One piece must hold a motor and a rotor shaft parallel, at gear centres of 10.5 mm in use, in dry or humid countries. 400,000 a year.

Datum: rotor axis at the shells' seam; x points outward from the craft.
- Motor: 7 mm can at x = -10.5, its lower face at z = -2.2, top at 17.8. A 3.7 mm pinion hangs below. It can run warm.
- Two 0.8 mm leads come down the can's inboard side and must not flap.
- Two bronze bushes, 5 mm outside and 2 mm long, with outer faces at z = -2.5 and 11.1.
- The gear's rim lies at z = -3.5 and below.
- The shells clamp the piece between z = -1 and 0. Two 1.7 mm screws pass at (-15.7, ±7). Holes of 1.4 mm lie at (5.8, ±10).
- The cover leaves 7 mm round the upper bush and 9.8 mm round the motor.

Loads: 0.45 N lift; 1.5 N at the teeth when stalled.

Gear centres matter most, so both bores are in one injection moulding. Pins in one mould half form the motor's bore and the upper bush seat; the lower bush seat is formed from the other half. I choose nylon, which is tough and stands a warm motor. It grows in damp air, so the bores are moulded 10.45 mm apart. The bush seats are 4.9 mm, so they still grip after swelling.

A 1 mm plate fills the clamped gap. Its arms reach two screw holes and two 1.2 mm pegs, which locate it. A 6.6 mm tube holds a bush at each end. A rib 0.8 mm thick ties the tube to the motor's sleeve.

The sleeve surrounds 12 mm of the can, and three crush ribs inside it grip the can and take up its tolerance. The motor stands on a 0.8 mm floor with a 4.4 mm hole for the pinion. A 1.5 mm slit in the sleeve pinches the two leads, 1.6 mm together, against the can.

The part in CadQuery (millimetres):

```python
"""Motor carrier."""

import math
import cadquery as cq

CORE_DRAFT = 0.6  # on bosses, ribs and bores
LARGE = (1.7, 1.9, 1.35, 3.4, 3.6)
NECK_SCREWS = [(-15.7, 7), (-15.7, -7)]  # from the rotor axis
MOTOR_LEAD = 0.8
FORK_SLIT = 2 * MOTOR_LEAD - 0.1
MODULE = 0.3
PINION_TEETH = 10
GEAR_TEETH = 60
CENTRES = MODULE * (PINION_TEETH + GEAR_TEETH) / 2
SWELL, BUSH_PRESS = 0.05, 0.1  # nylon grows as it takes up moisture, so the carrier is moulded short between its bores, and tight on its bushes
MOTOR_D = 7
MOTOR_Z = -2.2
BUSH_D = 5
BUSH_L = 2
BUSH_Z = (-2.5, 9.1)
PRESS = 0.06
BITE = 0.16
PLATE, TUBE_D, SLEEVE_D, SLEEVE_DEPTH = 1, 6.6, 8.6, 12
PEGS, PEG_D = [(5.8, 10), (5.8, -10)], 1.2


def tan(degrees):
    return math.tan(math.radians(degrees))


def post(d, z0, z1, at=(0, 0), draft=CORE_DRAFT):
    """A round boss or core pin: d across at z0, and wider by its draft toward z1."""
    height = abs(z1 - z0)
    base, way = cq.Vector(*at, z0), cq.Vector(0, 0, z1 - z0)
    if draft:
        solid = cq.Solid.makeCone(d / 2, d / 2 + height * tan(draft), height, base, way)
    else:
        solid = cq.Solid.makeCylinder(d / 2, height, base, way)
    return cq.Workplane(obj=solid)


def pad(length, width, z0, z1, at=(0, 0), draft=CORE_DRAFT):
    """A rib, block or pocket: length x width at z0, and larger by its draft toward z1."""
    grow = abs(z1 - z0) * tan(draft)
    return (
        cq.Workplane("XY", origin=(*at, z0))
        .rect(length, width)
        .workplane(offset=z1 - z0)
        .rect(length + 2 * grow, width + 2 * grow)
        .loft(ruled=True)
    )


MOTOR_AT = (SWELL - CENTRES, 0)

tube_ends = (BUSH_Z[0] + 0.1, BUSH_Z[1] + BUSH_L - 0.1)
sleeve_top = MOTOR_Z + SLEEVE_DEPTH

# three straight ribs in the drafted bore grip the motor
ribs = (
    cq.Workplane("XY")
    .polarArray((MOTOR_D - BITE) / 2, 0, 360, 3)
    .box(1, 0.8, 2 * (sleeve_top - 0.8), centered=(False, True, True))
)
motor_seat = post(MOTOR_D + PRESS, MOTOR_Z, sleeve_top + 1).cut(ribs)

base = cq.Workplane("XY", origin=(0, 0, -PLATE))
carrier = base.pushPoints([(-CENTRES / 2, 0)]).rect(CENTRES, 5).extrude(PLATE)
for start, ends, width in (((0, 0), PEGS, 2.3), (MOTOR_AT, NECK_SCREWS, 4)):
    for end in ends:
        dx, dy = end[0] - start[0], end[1] - start[1]
        middle = (start[0] + dx / 2, start[1] + dy / 2)
        arm = (
            base.pushPoints([middle])
            .slot2D(math.hypot(dx, dy) + width, width, math.degrees(math.atan2(dy, dx)))
            .extrude(PLATE)
        )
        carrier = carrier.union(arm)
carrier = carrier.cut(base.pushPoints(NECK_SCREWS).circle(LARGE[1] / 2).extrude(PLATE))

carrier = (
    carrier.union(post(TUBE_D, tube_ends[1], tube_ends[0]))
    .union(post(SLEEVE_D, sleeve_top, MOTOR_Z - 0.8, MOTOR_AT))
    .union(pad(CENTRES - 5, 0.8, sleeve_top - 2, -PLATE / 2, (-CENTRES / 2, 0)))
)
for at in PEGS:
    carrier = carrier.union(post(PEG_D, -PLATE - 2, -PLATE / 2, at, 0))

# Bores: motor, pinion, the two bush seats and the clearance between them; a slit pinches the leads against the can
carrier = (
    carrier.cut(motor_seat.translate((*MOTOR_AT, 0)))
    .cut(post(4.4, MOTOR_Z - 1, MOTOR_Z + 1, MOTOR_AT, 0))
    .cut(post(BUSH_D - 1, BUSH_Z[0], tube_ends[1]))
    .cut(post(BUSH_D - BUSH_PRESS, BUSH_Z[0] + BUSH_L, BUSH_Z[0]))
    .cut(post(BUSH_D - BUSH_PRESS, BUSH_Z[1], BUSH_Z[1] + BUSH_L))
    .cut(pad(3, FORK_SLIT, 1.5, sleeve_top + 1, (-CENTRES - SLEEVE_D / 2, 0)))
)

mouths = carrier.edges("%CIRCLE").filter(
    lambda e: abs(e.radius() - BUSH_D / 2) < PRESS
    and not tube_ends[0] + 0.1 < e.Center().z < tube_ends[1] - 0.1
)
result = mouths.chamfer(0.2)
```
